This piece holds the upper bearing of a helicopter's rotor mast between two side plates whose inner faces are 136 mm apart, and passes 470 N of lift from the bearing to them. The bearing is 20 x 42 x 12, enters from below flush with the underside, and is pushed up by the 26 mm face of a collar on the mast; taking the mast's axis and that underside as datum, each plate has two 4.5 mm holes 7 mm ahead and behind and a 4 mm dowel hole between them, all 7.5 mm up. A guide plate and a support plate lie against it 45 mm ahead of the axis, held by two M4 screws 4.5 mm either side of the middle, also 7.5 mm up. The rotor turns at 960 rpm, and 30 helicopters are built a year.

Bearing position matters more here than strength, so the block is milled from 6061 plate and the seat is cut first. The ends are then tapped and drilled for dowels in a jig.

The seat is 41.98 mm for a press fit and 12 mm deep. In a block 15 mm thick that leaves a 3 mm lip over the outer ring, with a 37 mm hole for the mast. The lip takes the lift in shear: 470 / (π × 42 × 3) = 1.2 MPa.

The bar is 24 mm wide and swells to a 52 mm boss, so 5 mm of metal surrounds the bearing. A slot 19 × 13 mm in each arm saves weight and leaves two 5.5 mm rails. A nose 20 mm wide reaches forward to the two plates and has two M4 threads 12 mm deep. Each end has two M4 threads 9 mm deep. The dowels between them set the bearing in line, which screws in clearance holes can't do.

CAD program (build123d, mm):

```python
"""Mast block. The lip over the bearing takes the rotor's lift."""

from build123d import *

X, Y, Z = Vector(1, 0, 0), Vector(0, 1, 0), Vector(0, 0, 1)
SIDES = (1, -1)  # port, starboard
BASE = (Align.CENTER, Align.CENTER, Align.MIN)
PITCH = {3: 0.5, 4: 0.7, 5: 0.8, 6: 1, 8: 1.25, 10: 1.5}  # ISO metric coarse
CORE = {3: 2.5, 4: 3.3, 5: 4.2, 6: 5, 8: 6.8, 10: 8.5}
BEARINGS = {"6004": (20, 42, 12), "6002": (15, 32, 9), "6900": (10, 22, 6), "6903": (17, 30, 7), "6803": (17, 26, 5), "685": (5, 11, 5),
            "686": (6, 13, 5), "688": (8, 16, 5), "6808": (40, 52, 7), "6701": (12, 18, 4), "6001": (12, 28, 8)}
SEATS = {name: round(d - (0.01 if d <= 30 else 0.02), 2) for name, (_, d, _) in BEARINGS.items()}  # N7 for the outer rings
BOND = 0.03  # play of a seat that is fixed with retaining compound
SEATS["6701"] = BEARINGS["6701"][1] + BOND
PIN = {d: round(d - 0.02, 2) for d in (3, 4, 10)}  # reamed for hardened dowels, which are pressed in
LEAD_IN = 0.4
FRAME_X = 68
BLOCK_T = 15
BLOCK_HOLE = 7
GUIDE_Y = -45
GUIDE_HOLE = 4.5


def facing(point, way, x=None):
    """A place whose z axis is the given way."""
    return Location(Plane(origin=point, z_dir=way, x_dir=x or (X if abs(Vector(way).normalized().X) < 0.9 else Y)))


def pin(points, way, d, length, mode=Mode.ADD):
    with Locations(*(facing(p, way) for p in points)):
        Cylinder(d / 2, length, align=BASE, mode=mode)


def drill(points, way, d, depth):
    pin(points, way, d, depth, Mode.SUBTRACT)


def tap(points, way, d, depth):
    """Blind threads; the core hole runs three pitches further."""
    drill(points, way, d, depth)
    drill(points, way, CORE[d], depth + 3 * PITCH[d])


def seat(point, way, d, depth):
    """A bore that fits, with its lead-in."""
    drill([point], way, d, depth)
    with Locations(facing(point, way)):
        Cone(d / 2 + LEAD_IN, d / 2, LEAD_IN, align=BASE, mode=Mode.SUBTRACT)


def bearing_seat(point, way, name, depth=None):
    seat(point, way, SEATS[name], depth or BEARINGS[name][2])


def blend(sketch, radius):
    """Rounds the inside corners of a sketch's outline, as a cutter leaves them."""
    rim = sketch.sketch_local.face().outer_wire()
    add(Face(rim.offset_2d(radius).offset_2d(-radius)), mode=Mode.REPLACE)


def tap_ends(points, d, depth):
    """Threads in both ends of a piece that stands between the side frames."""
    for s in SIDES:
        tap([(s * FRAME_X, y, z) for y, z in points], X * -s, d, depth)


def dowel_ends(points):
    for s in SIDES:
        drill([(s * FRAME_X, y, z) for y, z in points], X * -s, PIN[4], 10.5)


def bearing_bar(name, width, thick, hole, *more):
    """A bar between the frames with a bearing seat in its underside; more: what its outline has besides."""
    d = BEARINGS[name][1]
    with BuildPart() as bar:
        with BuildSketch() as plan:
            Rectangle(2 * FRAME_X, width)
            Circle(d / 2 + 5)
            for outline in more:
                add(outline)
            blend(plan, 6)
            with Locations(*[(s * (d / 4 + 29), 0) for s in SIDES]):
                SlotOverall(40 - d / 2, width - 11, mode=Mode.SUBTRACT)
        extrude(amount=thick)
        drill([(0, 0, 0)], Z, d - 5, thick)
        bearing_seat((0, 0, 0), Z, name)
        tap_ends([(s * hole, thick / 2) for s in SIDES], 4, 9)
    return bar.part


with BuildSketch() as nose:
    Rectangle(20, -GUIDE_Y, align=(Align.CENTER, Align.MAX))
with BuildPart() as block:
    add(bearing_bar("6004", 24, BLOCK_T, BLOCK_HOLE, nose.sketch))
    tap([(s * GUIDE_HOLE, GUIDE_Y, BLOCK_T / 2) for s in SIDES], Y, 4, 12)
    dowel_ends([(0, BLOCK_T / 2)])

result = block.part
```
